One pin is to serve nine joints in the robot's arm, so that the workshops stock a single part.

In each joint a fork of two cheeks, 15.88 mm thick and 114 mm apart, holds the pin in 30 mm holes. Between the cheeks turns either a 108 mm hub, with a flanged bronze bush that goes 27.5 mm into each end, or a cylinder eye up to 112 mm wide. All of these need grease, and only the pin's ends can be reached.

The pin itself mustn't turn in the cheeks. A bar is welded to one of them: 26 mm long, 6.35 mm thick, its edge 17.7 mm from the axis.

The hardest case is a 70 mm cylinder held at 210 bar: 81 kN through an eye 99 mm wide. Dust, water and shock are normal. 1,350 a year.

Bending settles the steel. With 81 kN spread over the eye and the cheeks' middles 130 mm apart, the moment is 1,620 N m. On 2,635 mm³ that makes 615 MPa. Quenched and tempered 42CrMo4 yields at about 750 MPa; plain structural steel would bend. The shank is induction-hardened and ground to 29.94 mm, so that the bushes turn freely on it, then zinc-plated. It must be baked within four hours of plating, because hydrogen from the bath can crack the hardened skin under load.

A 44 mm head closes one end, with a flat that lies 0.2 mm from the bar. The other end has an M10 thread for a cap. The shank is 0.4 mm longer than the fork, so the cap tightens on the pin and doesn't pinch the cheeks.

Grease enters at an M8 × 1 thread in the head, runs down a 7 mm bore and leaves by a 4 mm hole, 52 mm from the head. The first bush ends at 46 mm, so the grease comes out between the two. The stress at that hole needs testing.

The model, in CadQuery:

```python
"""Fork pin."""

import cadquery as cq

T16 = 15.88
FORK_GAP = 114
HEAVY_GRIP = FORK_GAP + 2 * T16
PIN_D = 30
PIN_PLAY, PIN_FLOAT = 0.06, 0.4  # H8/f7 on the diameter; along the pin
PIN_HEAD = 44
PIN_HEAD_H = 6
CAP_BOLT, CAP_BOLT_PITCH = 10, 1.5
PIN_FLAT = 4.5
RELIEF_R = 1  # the groove under a pin's head, where the grinding wheel runs out
GREASE_AT, NIPPLE_D = 52, 8  # the greaseway opens between the two bushes
BOLT_THREAD, NIPPLE_THREAD = 17, 8  # depths


def drilled(pitch, diameter, depth):
    """A blind hole with the drill's point; with a pitch it is tapped to depth and drilled three pitches deeper."""
    core, floor = (diameter - pitch) / 2, -depth - 3 * pitch
    thread = [(diameter / 2, 0), (diameter / 2, -depth), (core, -depth)] if pitch else [(core, 0)]
    return (
        cq.Workplane("XZ")
        .polyline([(0, 0), *thread, (core, floor), (0, floor - core * 0.6)])
        .close()
        .revolve(360, (0, 0, 0), (0, 1, 0))
    )


r, head_r = (PIN_D - PIN_PLAY) / 2, PIN_HEAD / 2
length = HEAVY_GRIP + PIN_FLOAT

# The head bears on z = 0.
pin = (
    cq.Workplane("XZ")
    .moveTo(0, -length)
    .lineTo(r - 1, -length)
    .lineTo(r, 1 - length)
    .lineTo(r, -2 * RELIEF_R)
    .threePointArc((r - RELIEF_R, -RELIEF_R), (r, 0))
    .lineTo(head_r, 0)
    .lineTo(head_r, PIN_HEAD_H - 2)
    .lineTo(head_r - 2, PIN_HEAD_H)
    .lineTo(0, PIN_HEAD_H)
    .close()
    .revolve(360, (0, 0, 0), (0, 1, 0))
)

# The head's flat faces +X.
pin = pin.cut(
    cq.Workplane("XY")
    .box(head_r, 3 * head_r, 3 * PIN_HEAD_H, centered=(False, True, True))
    .translate((head_r - PIN_FLAT, 0, 0))
)

# Tapped for the bolt of its cap.
pin = pin.cut(
    drilled(CAP_BOLT_PITCH, CAP_BOLT, BOLT_THREAD)
    .rotate((0, 0, 0), (1, 0, 0), 180)
    .translate((0, 0, -length))
)

# Grease goes in at the head and out between the bushes.
pin = (
    pin.cut(drilled(1, NIPPLE_D, NIPPLE_THREAD).translate((0, 0, PIN_HEAD_H)))
    .cut(drilled(0, NIPPLE_D - 1, PIN_HEAD_H + GREASE_AT + 3).translate((0, 0, PIN_HEAD_H)))
    .cut(cq.Workplane("YZ", origin=(0, 0, -GREASE_AT)).circle(4 / 2).extrude(r + 1))
)

result = pin
```
